A torch bracket bolts to a robot's tool face and has to return to the same centre each time it is refitted. Both faces have a 31.5 mm H7 bore on the common axis, 6 mm deep in the robot's side and 4 mm deep in the bracket's. Four screws clamp the faces together and a separate pin sets the angle, so this locating part sees only side loads while the bracket is being fitted, about 100 N. A cable with an 11 mm connector is drawn through the middle and bends off to one side just behind. One per robot makes 300 a year.

Two facing bores can be centred by a loose ring, which leaves both faces flat and easy to machine. A spigot turned on the bracket would mean milling down the whole face round it.

The ring is 31.48 mm outside, so it slides into an H7 bore by hand with at most a few hundredths of play. It is 9 mm long in 10 mm of combined depth; the missing millimetre makes sure that the faces meet and the ring is never clamped endways.

Its 26 mm bore lets the connector through with room for the cable to bend, and leaves a wall of 2.7 mm, plenty for 100 N. Chamfers of 0.5 mm outside help it start in either bore, and 0.3 mm inside spares the cable. It is turned and parted off from 6061-T6 bar. Both ends are alike, so it can't go in the wrong way round.

The model, in FreeCAD:

```python
"""Centring ring."""

import FreeCAD as App
import Part
from FreeCAD import Vector

LEAD_IN = 0.5  # chamfer on spigots, seats and shaft ends
EDGE = 0.3  # broken edge
SLIP = 0.02  # least play in the bores, on the diameter
ISO_BORE = 31.5


def make_centring_ring():
    r = ISO_BORE / 2 - SLIP / 2
    bore = 13
    ring = Part.makeCylinder(r, 9).cut(Part.makeCylinder(bore, 9))

    middle = (r + bore) / 2
    outer = [e for e in ring.Edges if isinstance(e.Curve, Part.Circle) and e.Curve.Radius > middle]
    ring = ring.makeChamfer(LEAD_IN, outer)
    inner = [e for e in ring.Edges if isinstance(e.Curve, Part.Circle) and e.Curve.Radius < middle]
    return ring.makeChamfer(EDGE, inner)


result = make_centring_ring()
Part.show(result)
```
